Design the coil for one tooth of a 24-tooth motor stator; 120,000 are needed a year. The coated tooth is 2.7 mm wide and 13.4 mm long, and the teeth stand at 15° round the axis. Measured from that axis, the tooth's tip slopes back from 24.0 to 24.8 mm and the coated slot floor is at 35.15 mm. Wire can enter only through a 1.6 mm slot mouth at the bore. The coil must give 0.0128 V peak for each rad/s of the shaft, from a tooth flux of 48 µWb that alternates 14 times a turn. It carries 4.33 A rms continuously at no more than 5.6 A/mm², and 15 A for 2 s, in a winding that may reach 155 °C. Its heads may rise 3.5 mm above the tooth's coated ends, and a 0.9 mm lacing cord must pass twice, forward and back, at the outer end of each slot.

The voltage sets the turns: 0.0128/(14 × 48 µWb) = 19. For 4.33 A, four strands of 0.5 mm enamelled copper give 0.785 mm² and 5.5 A/mm². Four thin strands also pass the 1.6 mm mouth one by one, where a single thick wire would be stiff to lay.

That makes 76 wires, wound by hand on the tooth in five layers and then varnished. The finished coils stand only about 0.5 mm apart at the closest, so no winding needle fits between them.

The slot widens outward, so the coil does too: its depth grows from the tip to 2.8 mm near the yoke, which also keeps the heads within their 3.5 mm. The first row leans on the back of the tooth's tip, and the next lies a little low as well. Over the last two rows the depth falls to 1.7 mm, which leaves the passage for the cord: its two runs lie side by side there and flatten by about 0.1 mm. The coil ends at 34.7 mm, just short of the slot floor.

The 0.5 mm is bare copper. Over the enamel the wires measure about 0.54 mm, and the program draws them at that size. By the bare size 21 rows would seem to fit, but they take 11.3 mm, 0.6 mm more than there is from the coil's start at 24.4 mm to the slot floor. The coil therefore has 19 rows, which take 10.3 mm, and is already about 1.7 mm deep at the third. That makes a section of 22 mm², which gives each of the 76 wires a full square of 0.54 mm. The coils then stand about 0.5 mm apart all the way from tip to yoke, which is less than a wire. So the outermost wires are laid from the yoke toward the tip, and each goes in over places that are still empty.

The part in build123d (millimetres):

```python
"""Coil. Wound about x, as it sits on the first tooth."""

import math
from functools import cache
from build123d import *

HOUSING_BORE = 76  # H7 (ISO 286); the core is bonded in it
GLUE_PLAY = 0.05  # the die holds +-0.03, so 0.02 at least is left
CORE_D = HOUSING_BORE - GLUE_PLAY
CORE_BORE = 47.2
STACK = 13
SLOTS = 24
SLOT_FLOOR_D = 70.6
TOOTH_W, SLOT_CORNER = 2.4, 0.6
TIP_W = 4.3
TIP_EDGE = 0.4
TIP_ROOT = 1.2  # deep enough not to saturate, which keeps the third harmonic out of the delta
RIM = 1.6  # bare seat for the housing's shoulder
BORE_MASK = 0.05
FACE_COAT = COAT_EDGE = 0.2
WALL_COAT = 0.15
WIRE_D = 0.54  # over the enamel; the copper is 0.5
ROWS, FULLEST_ROW = 19, 17  # wires side by side along the tooth
WIRE_CROWN, PAIR_GROOVE = 0.06, 0.12  # the outer wires lie in even pairs
BUILD_TIP, BUILD_YOKE, BUILD_END = 1.6, 2.8, 1.7  # room for 76 wires, and 0.5 between the coils from tip to yoke
TIP_ROUNDING = {0: 0.7, 1: 0.2}  # the first two rows lie lower
COIL_START = CORE_BORE / 2 + (TIP_EDGE + TIP_ROOT) / 2  # the first row leans on the back of the tip
COIL_END = COIL_START + ROWS * WIRE_D
EYE_W, EYE_L = TOOTH_W + 2 * WALL_COAT, STACK + 2 * FACE_COAT
TURN_CORNER = 0.6


def corners(sketch, r):
    return [v for v in sketch.vertices() if abs(math.hypot(v.X, v.Y) - r) < 0.01]


def lamination():
    """One sheet without its grooves: yoke, teeth and tips."""
    bore, floor = CORE_BORE / 2, SLOT_FLOOR_D / 2
    flank = [(bore - 1, TIP_W / 2), (bore + TIP_EDGE, TIP_W / 2), (bore + TIP_ROOT, TOOTH_W / 2), (floor + 1, TOOTH_W / 2)]
    with BuildSketch() as sheet:
        Circle(CORE_D / 2)
        Circle(floor, mode=Mode.SUBTRACT)
        with PolarLocations(0, SLOTS):
            Polygon(*[(x, -y) for x, y in flank], *flank[::-1], align=None)
        Circle(bore, mode=Mode.SUBTRACT)
        fillet(corners(sheet, floor), SLOT_CORNER)
    return sheet.sketch


@cache
def coated_core():
    """The room that core and insulation take together, out to the bare rim."""
    with BuildPart() as coated:
        with BuildSketch():
            add(lamination())
            offset(amount=WALL_COAT, kind=Kind.INTERSECTION)
            Circle(CORE_D / 2 - RIM, mode=Mode.INTERSECT)
            Circle(CORE_BORE / 2 + BORE_MASK, mode=Mode.SUBTRACT)
        extrude(amount=EYE_L / 2, both=True)
        fillet(coated.edges().filter_by(Plane.XY), COAT_EDGE)
    return coated.part


def build(row):
    """Depth of copper at that row of wire, counted from the tooth's tip: it grows, then rounds off."""
    if row <= FULLEST_ROW:
        return BUILD_TIP + (BUILD_YOKE - BUILD_TIP) * row / FULLEST_ROW - TIP_ROUNDING.get(row, 0)
    return BUILD_YOKE - (BUILD_YOKE - BUILD_END) * ((row - FULLEST_ROW) / (ROWS - FULLEST_ROW)) ** 2


valleys = [(COIL_START + row * WIRE_D, EYE_W / 2 + build(row) - PAIR_GROOVE * (row % 2 == 0)) for row in range(ROWS + 1)]
with BuildPart() as coil:
    with BuildSketch(mode=Mode.PRIVATE) as turn:
        RectangleRounded(EYE_W, EYE_L, TURN_CORNER)
    with BuildSketch():
        with BuildLine():
            for a, b in zip(valleys, valleys[1:]):
                SagittaArc(a, b, WIRE_CROWN)
            Polyline(valleys[-1], (COIL_END, EYE_W / 2 - TURN_CORNER / 2), (COIL_START, EYE_W / 2 - TURN_CORNER / 2), valleys[0])
        make_face()
    sweep(path=Plane.YZ * turn.wire())
    add(coated_core(), mode=Mode.SUBTRACT)

result = coil.part
```
